A small robot's drive wheel needs a core that joins a gearmotor's shaft to a rubber tyre. From the gear head's front face, outward positive, the shaft is 3 in diameter with a flat at 2.5 and reaches 9.5, a bush 4 across stands out 0.7, and the gear head (12 x 10) goes back to -9, where a fixed motor bed begins that comes up to 10.3 from the axis; the chassis side is at -12 and the robot's outer limit at +11. The tyre runs from -10 to +9, with a free bore of 25 that narrows to 24 between -8 and +7.5 and needs about 4 % of stretch; torque peaks at 0.13 N m, a fall puts 160 N on the tread, at worst on its outer edge, and 600 are used a year.

The fall decides the shape. A hub wholly outside the gear head would load the 3 mm shaft with a long lever, so this one reaches back over the gear head, and the tyre's middle comes over the bush. That serves a blow on the middle only. On the outer edge of a tread as wide as the tyre, the 160 N has a lever of 8.3 to the bush's end: 1.33 N m, or about 500 MPa in the shaft, which bends it for good unless it is hardened. So I ask the tyre's designer to lower its outer 5 by 1.5 all round, to 15 from the axis, so that the tread ends at +4; the lever is then 3.3 and the stress about 200 MPa. The tread's middle moves in to -3 by this, so a level landing has a lever of 3.7 to the bush's end and makes about 220 MPa there. Tilted by 17° or more, the wheel lands on the lowered edge, but the floor then pushes it inward too: 160 N x (8.3 cos 17° - 15 sin 17°) is 0.57 N m, or about 210 MPa, and up to 40° it gets no worse. An unhardened shaft of drawn steel bears all three. A steeper fall can still bend it: at 60° the inward push prevails, and 160 N x (15 sin 60° - 8.3 cos 60°) is 1.41 N m, or about 530 MPa. The tread keeps 14 of its 19 width, and 2 of rubber stay over the hub, which needs no change for it. The recess is 22.5 across, which clears the motor bed by at least 0.9, and 11 deep, so its bottom stays 0.3 off the bush.

I turn it from 6061-T6 bar, 26 across and 20 long, so that it ends 1 inside the outer limit. A groove 25 across takes the tyre's inner band and keeps it from walking off. The wall under it is still 1.25.

The last 9 mm is solid around the bore. An M4 set screw bears on the shaft's flat, 15 from the inner end, with 7 of thread for a screw 5 long. It hides under the tyre. Six shallow holes in the outer face lie clear of it.

The model, in CadQuery:

```python
"""Hub. z runs outward from its inner end, which lies at -10 from the gear head's front face."""

import cadquery as cq

M4, M4_PITCH, M4_CLEAR = 4, 0.7, 4.2
SHAFT_D = 3
HUB_D = 26
HUB_W = 20
HUB_CHAMFER = 0.4
WAIST_D, WAIST_FROM, WAIST_TO = 25, 2, 17.5  # groove that keys the tyre
RECESS_D, RECESS_DEPTH = 22.5, 11  # room for the gear head
FACE_HOLES, FACE_PCD, FACE_HOLE_D, FACE_HOLE_DEPTH, FACE_HOLE_MOUTH = 6, 15.6, 4, 2.5, 4.8
SET_SCREW_Z, SET_CLEAR_DEPTH, SET_OVERRUN = 15, 4, 3.5

r, c, bore = HUB_D / 2, HUB_CHAMFER, SHAFT_D / 2
hub = (
    cq.Workplane("XZ")
    .polyline([
        (RECESS_D / 2 + c, 0), (r - c, 0), (r, c), (r, WAIST_FROM), (WAIST_D / 2, WAIST_FROM),
        (WAIST_D / 2, WAIST_TO), (r, WAIST_TO), (r, HUB_W - c), (r - c, HUB_W),
        (bore + c, HUB_W), (bore, HUB_W - c), (bore, RECESS_DEPTH + c), (bore + c, RECESS_DEPTH),
        (RECESS_D / 2, RECESS_DEPTH), (RECESS_D / 2, c),
    ])
    .close()
    .revolve(360, (0, 0), (0, 1))
    .faces(">Z")
    .workplane(origin=(0, 0, HUB_W))
    .polarArray(FACE_PCD / 2, 180 / FACE_HOLES, 360, FACE_HOLES)
    .cskHole(FACE_HOLE_D, FACE_HOLE_MOUTH, 90, FACE_HOLE_DEPTH)
)

set_screw = cq.Workplane("YZ", origin=(WAIST_D / 2, 0, SET_SCREW_Z))  # for the set screw
for diameter, depth in (
    (M4_CLEAR, SET_CLEAR_DEPTH),
    (M4, WAIST_D / 2),
    (M4 - M4_PITCH, WAIST_D / 2 + SET_OVERRUN),
):
    hub = hub.cut(set_screw.circle(diameter / 2).extrude(-depth))

result = hub
```
